This is the fixed half of a capacitive sensor that reads a platform's position to a nanometre, 1,800 a year. Its datum is the centre of its back: it is bonded with 0.05 mm of glue to an earthed metal land that supports it only from x = -1.7 to 0.7, with 2.4 mm of open space behind it at x below -1.7 for a coaxial lead. Opposite stands a flat 8 x 9 mm target plate, 0.75 mm from the land at mid-travel; it moves ±0.055 mm toward and away, as much sideways, and 0.13 mm closer when the platform hits its stop. The electronics want at least 1.5 pF at mid-travel and drive a guard at the electrode's potential, and the plates must never touch.

The electrode must be insulated from the earthed land and stay flat, so the body is alumina with gilded faces. It is 0.5 mm thick. With the glue that leaves a 0.2 mm gap at mid-travel and 0.07 mm at the stop.

The electrode is 6 x 7 mm: 8.85 pF/m x 42 mm² / 0.2 mm = 1.9 pF. Round it runs a guard ring 0.8 mm wide, four times the gap, which keeps the field at the electrode's edge straight. The body matches the target's 8 x 9 mm, so the electrode stays 1 mm inside the target's edge and sideways travel does not change the reading.

A moat 0.2 mm wide and 0.1 mm deep parts electrode from guard. A 0.4 mm via at x = -2.5 takes the electrode to the back, out where the land has ended and the lead can be soldered.

The guard must be soldered on the back too, as the gap in front has no room for a lead. A back gilded all over would short it to the electrode at the via, so a ring bare of gold, 0.2 mm wide and 0.1 mm deep like the moat, runs round a 0.8 mm pad there. The ring reaches x = -1.9, 0.2 mm short of the land. The rest of the back is guard, joined to the front over gilded edges, and glass beads in the glue must keep it off the earthed land.

The blank is pressed and gets its via before firing, while it is soft. Both faces are lapped after firing, and then faces, edges and via are gilded. A laser cuts the moat and the back's bare ring last, through the gold: gold laid over a finished moat would join electrode and guard.

CAD program (FreeCAD, mm):

```python
"""Sensor probe. Gilded alumina. A moat parts the electrode from the guard ring, and a via leads the electrode to the back.

There a bare ring parts the via's pad from the guard, which comes round over the gilded edges.
"""

import FreeCAD as App
import Part
from FreeCAD import Vector

SENSOR = (8, 9, 0.5)
ELECTRODE, MOAT, VIA_D, VIA = (6, 7), (0.2, 0.1), 0.4, (-2.5, 0)
PAD_D = 0.8  # on the back, round the via


def standing_box(length, width, height, z=0):
    return Part.makeBox(length, width, height, Vector(-length / 2, -width / 2, z))


probe = standing_box(*SENSOR)

floor = SENSOR[2] - MOAT[1]
moat = standing_box(ELECTRODE[0] + 2 * MOAT[0], ELECTRODE[1] + 2 * MOAT[0], MOAT[1], floor)
moat = moat.cut(standing_box(*ELECTRODE, MOAT[1], floor))
probe = probe.cut(moat)

via = Part.makeCylinder(VIA_D / 2, SENSOR[2] + 2, Vector(*VIA, -1))
probe = probe.cut(via)

# The bare ring on the back is as wide and deep as the moat
ring = Part.makeCylinder(PAD_D / 2 + MOAT[0], MOAT[1], Vector(*VIA, 0))
ring = ring.cut(Part.makeCylinder(PAD_D / 2, MOAT[1], Vector(*VIA, 0)))
probe = probe.cut(ring)

result = probe
Part.show(result)
```
